Between two joints only 24 mm apart, this middle segment of a prosthetic hand's longest finger has to pass a 0.8 mm tendon and hold a rubber pad. From its first axis: it turns in an 11.6 mm wide fork that ends 5.2 mm beyond the axis and has its palm face 5.2 mm in front, its floor 5.2 mm short of the axis and its back wall 5.2 mm behind it, on a 4.05 mm bush that it carries, pressed in, with a 10 x 2.9 mm pulley and two 7.8 mm springs. The second joint has a 2.5 mm pin, a 7.6 x 2.9 mm pulley, the same springs, and an 11 mm wide tongue whose shoulder stands 5.2 mm from the pin. Both bend from 0 to 90 degrees. The pad is 14 x 9.2 mm, starts 7.3 mm out, and has a keel 4.2 mm wide that reaches to 1.3 mm from the line between the axes. The tendon pulls with up to 63 N; ten a year.

At ten a year with undercut spring pockets at both ends, printed PA12 is the plain choice, with the pin holes drilled and reamed afterward.

The tongue is 11 mm wide, so it has 0.3 mm a side in its fork, and its end is rounded to 4.9 mm to turn inside. Bosses of 5.8 mm carry the springs and lengthen the bush's seat. The shoulder stands 5.2 mm out: it meets the fork's end when the finger is straight and the fork's palm face at 90 degrees. Near the axis it is set back 0.5 mm, so that it lands on its outer parts.

The segment's own fork has 3 mm cheeks on a 17.6 mm width, round in front and square behind. The pad's keel runs deep, so its pocket has a narrow trench 4.4 mm wide. The hollow for the spring legs starts 1.2 mm behind that trench, which keeps a wall between them. A window in the back at each joint lets a hook lead the tendon round its pulley.

CAD program (build123d, mm):

```python
"""Long second phalanx."""

import math
from collections import namedtuple
from build123d import *

RIM_Y = -14.5
PRINT_GAP, PRINT_WALL = 0.3, 0.8
LEAD_IN, SMALL_CHAMFER = 0.3, 0.2
KNUCKLE_SLOT = 12.6
Link = namedtuple("Link", "length width shoulder palm back pad pad_at")
Pad = namedtuple("Pad", "shape width length edge crown floor")
FIRST_PAD = Pad("chamfered", 17, 31, 5.2, 7.2, 4.2)
SECOND_PAD = Pad("barrel", 14, 9.2, 5.2, 6.8, 2.3)
FIRST = Link(44, 19.6, 6, 5.2, (8.6, 7.4), FIRST_PAD, 6.4)
SECOND = Link(20.5, 17.6, FIRST.palm, 5.2, (7.3, 7), SECOND_PAD, 5.5)
LONG_SECOND = SECOND._replace(length=24, pad_at=7.3)
HEEL = 6.7
TONGUE, TONGUE_BACK = 11, 8.5
EAR_GAP, EAR_RIM = 5.8, 0.75  # on the palm side each ear has a rim, at least so thick, over its spring
FORK_BACK = 5.2  # axis to the back wall of a fork
FORK_SLIT, FORK_SLIT_Z = 0.8, (-2.5, 1)  # at a middle joint that wall is slit along both cheeks
EDGE_ROUND, BACK_ROUND = 0.9, 0.27  # the latter as a part of the link's width
STOP_LAND = 1  # the cheeks' flats begin this far from the axis
SHOULDER_RELIEF, RELIEF_WIDTH = 0.5, 0.8  # the latter as a part of the shoulder's distance from the axis
PAD_BED, GLUE_GAP, PAD_SKIN = 3.2, 0.1, 1  # axis to the floor of a pad's pocket; rubber round the tendon's groove
PAD_WALL = 1.2  # between a pad's pocket and the link's hollow
PIN_D, KNUCKLE_PIN_D = 2.5, 3
PIN_PRESS, PIN_RUN = 0.03, 0.1  # the cheeks are reamed under their pin; pulleys and a fingertip's ears are drilled over what they turn on
Spring = namedtuple("Spring", "wire outside preload room")
KNUCKLE_SPRING, FINGER_SPRING = Spring(0.5, 10.4, 80, 8.6), Spring(0.45, 7.8, 50, 8.1)
SPRING_LEG = 8.7
FUNNEL = 1.3
Sheave = namedtuple("Sheave", "tendon_r outside arbor pin bush tongue spring")
KNUCKLE_SHEAVE = Sheave(6.5, 13.8, 8.3, KNUCKLE_PIN_D, 4.5, KNUCKLE_SLOT - 2 * PRINT_GAP, KNUCKLE_SPRING)
MIDDLE_SHEAVE = Sheave(4.5, 10, 5.8, PIN_D, 4, TONGUE, FINGER_SPRING)
END_SHEAVE = Sheave(2.4, 7.6, 5.8, PIN_D, None, TONGUE, FINGER_SPRING)
SHEAVES = (KNUCKLE_SHEAVE, MIDDLE_SHEAVE, END_SHEAVE)
SHEAVE_WIDTH = 2.9
SHEAVE_WAY = SHEAVE_WIDTH + 2 * PRINT_GAP
WINDOW = 3  # each side of an axis the back is open, so that a hook can lead the tendon round its pulley
TENDON_WAY = 2.2  # the tendon stays in view, sunk in a groove of this width
TENDON_ROOM = 1  # free beyond a tendon's line where the strands cross in a bent joint, and at the root of a pad
PAD_KEEL = TENDON_WAY + 2 * PAD_SKIN
END_PLAY = 0.2
SIDES = (-1, 1)
CUT = Mode.SUBTRACT
ON_BASE = (Align.CENTER, Align.CENTER, Align.MIN)
RIGHT = (1, 0, 0)
LEFT = (-1, 0, 0)


def slab(xs, ys, zs, mode=Mode.ADD):
    """A box between two values on each axis."""
    with Locations((min(xs), min(ys), min(zs))):
        Box(abs(xs[1] - xs[0]), abs(ys[1] - ys[0]), abs(zs[1] - zs[0]), align=Align.MIN, mode=mode)


def rod(start, way, d, length, mode=Mode.ADD):
    with Locations(Plane(start, z_dir=way)):
        Cylinder(d / 2, length, align=ON_BASE, mode=mode)


def hole(start, way, d, depth, lead_in=0.0, point=False):
    """A hole from a face, with a chamfered mouth and the drill's point if asked for."""
    rod(start, way, d, depth, CUT)
    if lead_in:
        with Locations(Plane(start, z_dir=way)):
            Cone(d / 2 + lead_in, d / 2, lead_in, align=ON_BASE, mode=CUT)
    if point:
        with Locations(Plane(Vector(start) + Vector(way) * depth, z_dir=way)):
            Cone(d / 2, 0, 0.3 * d, align=ON_BASE, mode=CUT)


def both(width):
    return (-width / 2, width / 2)


def sheave_room(sheave, x=0.0, z=0.0):
    rod((x - SHEAVE_WAY / 2, 0, z), RIGHT, sheave.outside + 2 * PRINT_GAP, SHEAVE_WAY, CUT)


def strand_room(sheave, width, way, x=0.0, z=0.0):
    """As a joint bends, each strand of its tendon swings through the palm-side corner of the other link: above the axis (way 1) or below it."""
    slab((x - width / 2, x + width / 2), (RIM_Y, 0), (z, z + way * (sheave.tendon_r + TENDON_ROOM)), CUT)


def coil_room(spring, x=0.0, z=0.0):
    rod((x - spring.room / 2, 0, z), RIGHT, spring.outside + 2 * END_PLAY, spring.room, CUT)


def leg_pocket(spring, x, z, mouth, funnel):
    """Below an axis at z: the springs' legs slide down a ramp at its mouth and lie on its back wall."""
    wall, floor = spring.outside / 2, z - SPRING_LEG - 1
    with BuildSketch(Plane.YZ.offset(x)) as pocket:
        Polygon((0, floor), (wall, floor), (wall, mouth - 1.5 * funnel), (wall + funnel, mouth), (0, mouth), align=None)
    extrude(pocket.sketch, spring.room / 2, both=True, mode=CUT)


def tongue(link, sheave, heel=None):
    """Two ears round the pulley and its springs; lips at their back hold the wound springs' legs in line while the joint is put together.

    At a knuckle a web joins them, whose heel stops the finger straight.
    """
    spring, shoulder, back = sheave.spring, link.shoulder, FORK_BACK - PRINT_GAP
    ear = heel - END_PLAY if heel else shoulder - PRINT_GAP
    coil, below = spring.outside / 2 + END_PLAY, -2 * HEEL
    with BuildPart() as ears:
        with BuildSketch(Plane.YZ):
            with BuildLine():
                if heel:
                    root = (PRINT_GAP - link.palm, shoulder)
                    tangent = math.atan2(shoulder, root[0]) + math.acos(ear / math.hypot(*root))
                    front = CenterArc((0, 0), ear, math.degrees(tangent), 270 - math.degrees(tangent))
                    Polyline((0, -ear), (1.5 * STOP_LAND, -heel), (TONGUE_BACK - 1.5, -heel))
                    RadiusArc((TONGUE_BACK - 1.5, -heel), (TONGUE_BACK, 1.5 - heel), -1.5)
                    Polyline((TONGUE_BACK, 1.5 - heel), (TONGUE_BACK, shoulder), root, front @ 0)
                else:
                    RadiusArc((-ear, 0), (0, -ear), -ear)
                    corner = (math.sqrt(max(back**2 - ear**2, 0)), -ear)
                    if corner[0] > 0.1:
                        Line((0, -ear), corner)
                    RadiusArc(corner, (back, 0), -back)
                    Polyline((back, 0), (back, shoulder), (-ear, shoulder), (-ear, 0))
            make_face()
        extrude(amount=TONGUE / 2, both=True)
        chamfer([e for e in ears.edges() if abs(e.center().X) > TONGUE / 2 - 0.01 and e.center().Z < shoulder - 0.01], LEAD_IN)
        if heel:
            rod((-sheave.tongue / 2, 0, 0), RIGHT, sheave.arbor, sheave.tongue)
        slab(both(EAR_GAP), (below, 0), (below, shoulder), CUT)
        if ear - coil < EAR_RIM:  # a small ear keeps its rim only at the root, as a gusset
            slab(both(spring.room), (below, 0), (below, math.sqrt(coil**2 - (ear - EAR_RIM) ** 2)), CUT)
        slab(both(spring.room), both(2 * coil), (below, 0), CUT)
        coil_room(spring)
        slab(both(SHEAVE_WAY), (0, sheave.outside / 2 + PRINT_GAP), (below, 0), CUT)
        slab(both(TENDON_WAY), (0, TONGUE_BACK), both(2 * WINDOW) if heel else (below, WINDOW), CUT)
    return ears.part


def ear_bore(sheave):
    return sheave.bush or sheave.pin + PIN_RUN


def arbors(sheave):
    """Each ear reaches in through its spring as far as the pulley, and bears over all that length."""
    for side in SIDES:
        face, way = (side * SHEAVE_WAY / 2, 0, 0), (side, 0, 0)
        with Locations(Plane(face, z_dir=way)):
            Cone(sheave.arbor / 2 - SMALL_CHAMFER, sheave.arbor / 2, SMALL_CHAMFER, align=ON_BASE)
        rod((face[0] + side * SMALL_CHAMFER, 0, 0), way, sheave.arbor, (TONGUE - SHEAVE_WAY) / 2 - SMALL_CHAMFER - LEAD_IN)
    hole((sheave.tongue / 2, 0, 0), LEFT, ear_bore(sheave), sheave.tongue, SMALL_CHAMFER)


def keel_bed(pad):
    """Axis to the underside of a pad below the tendon's groove."""
    return min(pad.floor - PAD_SKIN, PAD_BED) if pad.floor else PAD_BED


def hollow(link, spring, end):
    """The springs' legs lie on its back wall."""
    slab(both(spring.room), (PAD_WALL - keel_bed(link.pad), spring.outside / 2), (0, end), CUT)


def pad_pocket(link):
    start = link.pad_at - GLUE_GAP
    end = link.pad_at + link.pad.length + GLUE_GAP
    # a pocket runs out where it would leave less than a wall
    start = link.shoulder if start - link.shoulder < PRINT_WALL else start
    end = link.length - link.palm + 0.1 if link.pad.shape != "tip" and link.length - link.palm - end < PRINT_WALL else end
    slab(both(link.pad.width + 2 * GLUE_GAP), (-link.pad.crown, -PAD_BED), (start, end), CUT)
    slab(both(PAD_KEEL + 2 * GLUE_GAP), (-link.pad.crown, -keel_bed(link.pad)), (start, end), CUT)


def relieve_shoulders(link):
    """Each shoulder is set back over its axis: it swings clear of the cheek, and stops on its outer lands, where it can't wedge."""
    for side in SIDES:
        slab((side * TONGUE / 2, side * link.width), both(RELIEF_WIDTH * link.shoulder), (link.shoulder, link.shoulder + SHOULDER_RELIEF), CUT)


link = LONG_SECOND
heel = None

top = link.length + link.palm
own, next_one = SHEAVES[:2] if heel else SHEAVES[1:]
with BuildPart() as front:
    with BuildSketch(Plane.YZ) as side:
        with Locations((-link.palm, link.shoulder)):
            Rectangle(link.palm + STOP_LAND, top - link.shoulder, align=Align.MIN)
        with Locations((STOP_LAND, link.length - STOP_LAND)):
            Rectangle(2 * top, 2 * top, align=(Align.MAX, Align.MIN), mode=CUT)
            Circle(link.palm + STOP_LAND)
        with Locations((STOP_LAND, link.shoulder)):
            Rectangle(top, top, align=(Align.MAX, Align.MIN), mode=Mode.INTERSECT)
    extrude(amount=link.width / 2, both=True)
    fillet([e for e in front.edges() if abs(e.center().X) > link.width / 2 - 0.01 and e.center().Y < STOP_LAND - 0.01 and e.center().Z > link.shoulder + 0.01], EDGE_ROUND)
with BuildPart() as back:
    with BuildSketch(Plane.YZ):
        with BuildLine():
            root, end = (link.back[0], link.shoulder), (link.back[1], top)
            Polyline(root, (STOP_LAND, link.shoulder), (STOP_LAND, top), end)
            TangentArc(root, end, tangent=(0, 1))
        make_face()
    extrude(amount=link.width / 2, both=True)
    fillet(back.edges().filter_by(GeomType.CIRCLE), BACK_ROUND * link.width)
with BuildPart() as phalanx:
    add(front.part)
    add(back.part)
    add(tongue(link, own, heel))
    relieve_shoulders(link)
    slab(both(TONGUE + 2 * PRINT_GAP), (-link.palm - 1, FORK_BACK), (link.length - link.palm, top), CUT)
    slab(both(SHEAVE_WAY), (0, next_one.outside / 2 + PRINT_GAP), (link.length, top), CUT)
    slab(both(SHEAVE_WAY), (0, link.back[0]), (link.length - WINDOW, link.length + WINDOW), CUT)
    sheave_room(own)
    sheave_room(next_one, z=link.length)
    hollow(link, own.spring, SPRING_LEG + 1)
    hollow(link, next_one.spring, link.length)
    leg_pocket(next_one.spring, 0, link.length, link.length - link.palm, FUNNEL)
    slab(both(TENDON_WAY), (-link.palm - 1, PRINT_GAP - link.pad.floor), (0, link.length), CUT)
    strand_room(own, SHEAVE_WAY, 1)
    if 0 < link.pad_at - GLUE_GAP - own.tendon_r - TENDON_ROOM < PRINT_WALL:  # that room opens into the pad's pocket where it would leave less than a wall
        slab(both(SHEAVE_WAY), (RIM_Y, -keel_bed(link.pad)), (0, link.pad_at), CUT)
    pad_pocket(link)
    arbors(own)
    for side in SIDES:
        hole((side * link.width / 2, 0, link.length), (-side, 0, 0), next_one.pin - PIN_PRESS, link.width / 2, LEAD_IN)
        if heel:
            cheek = TONGUE / 2 + PRINT_GAP
            slab((side * cheek, side * (cheek - FORK_SLIT)), (0, link.back[0]), [link.length + z for z in FORK_SLIT_Z], CUT)

result = phalanx.part
```
